- Long side of a suction frame that lifts glass sheets.
- Positions from its middle, x along it, z up from mid-height:
  - four cross bars, 40 mm wide and 80 mm high, butt on its inner face at x ±355 and ±1,065; each has two M8 threads in its end at z ±20;
  - hanger posts hold it from outside at x ±1,065, by six M8 screws each, at x offsets of 0 and ±40;
  - corner angles lie on its inner face and reach 120 mm beyond the outer bars;
  - cup holders sit at x -765 and 840, and must be movable.
- Worst load: half the cups hold a 535 kg sheet, which puts 1.1 kN on it at each of x ±355 and 0.4 kN at each cup holder.
- It is lifted and moved all day, so it should be light.
- 40 a year.

Movable holders call for slots, and low weight for aluminium, so a standard slotted profile of 40 x 80 mm fits both. It also matches the cross bars in height. Buying the section as stock avoids a die for 40 pieces a year.

The posts are 2,130 mm apart. Loads of 1.1 kN, 710 mm in from each, and those of the two cup holders bend the profile with about 900 N m. Its modulus is about 26,000 mm³, so the stress is near 35 MPa and the sag about 6 mm.

Eight 9 mm holes pass through it, two at each bar, so long screws reach straight into the bars' ends. Everything else clamps in the slots.

The length is 2,530 mm: the corner angles end at 1,205 mm from the middle, and 60 mm remains beyond them. It is sawn and drilled in a jig.

CAD program (CadQuery, mm):

```python
"""Frame profile."""

import cadquery as cq

POST_X = 1065
PROFILE_W = 40
PROFILE_H = 80
PROFILE_L = 2530
SLOT_Z = (-20, 20)
BAR_X = (-POST_X, -POST_X / 3, POST_X / 3, POST_X)
CLEAR = {4: 4.5, 5: 6.5, 8: 9, 10: 11, 12: 13.5, 16: 18}


def slotted_profile():
    """Aluminium profile 40 x 80 with six slots of 8 and two cores for M8."""
    w, h = PROFILE_W / 2, PROFILE_H / 2
    slot = [(-4.1, 0), (-4.1, 4.3), (-9, 4.3), (-9, 7.5), (-4, 12.2), (4, 12.2), (9, 7.5), (9, 4.3), (4.1, 4.3), (4.1, 0)]
    half = [(w - 2, -h), (w, 2 - h), *[(w - deep, z + across) for z in SLOT_Z for across, deep in slot], (w, h - 2), (w - 2, h),
            *[(-across, h - deep) for across, deep in slot]]
    void = [(17, -8), (17, 8), (11, 8), (5, 13.5), (-5, 13.5), (-11, 8)]
    return (
        cq.Workplane("YZ")
        .workplane(offset=-PROFILE_L / 2)
        .polyline(half + [(-y, -z) for y, z in half]).close()
        .polyline(void + [(-y, -z) for y, z in void]).close()
        .pushPoints([(0, z) for z in SLOT_Z])
        .polygon(8, 2 * 3.3)
        .extrude(PROFILE_L)
    )


def make_frame_profile():
    holes = (
        cq.Workplane("XZ")
        .pushPoints([(x, z) for x in BAR_X for z in SLOT_Z])
        .circle(CLEAR[8] / 2)
        .extrude(PROFILE_W, both=True)
    )
    return slotted_profile().cut(holes)


result = make_frame_profile()
```
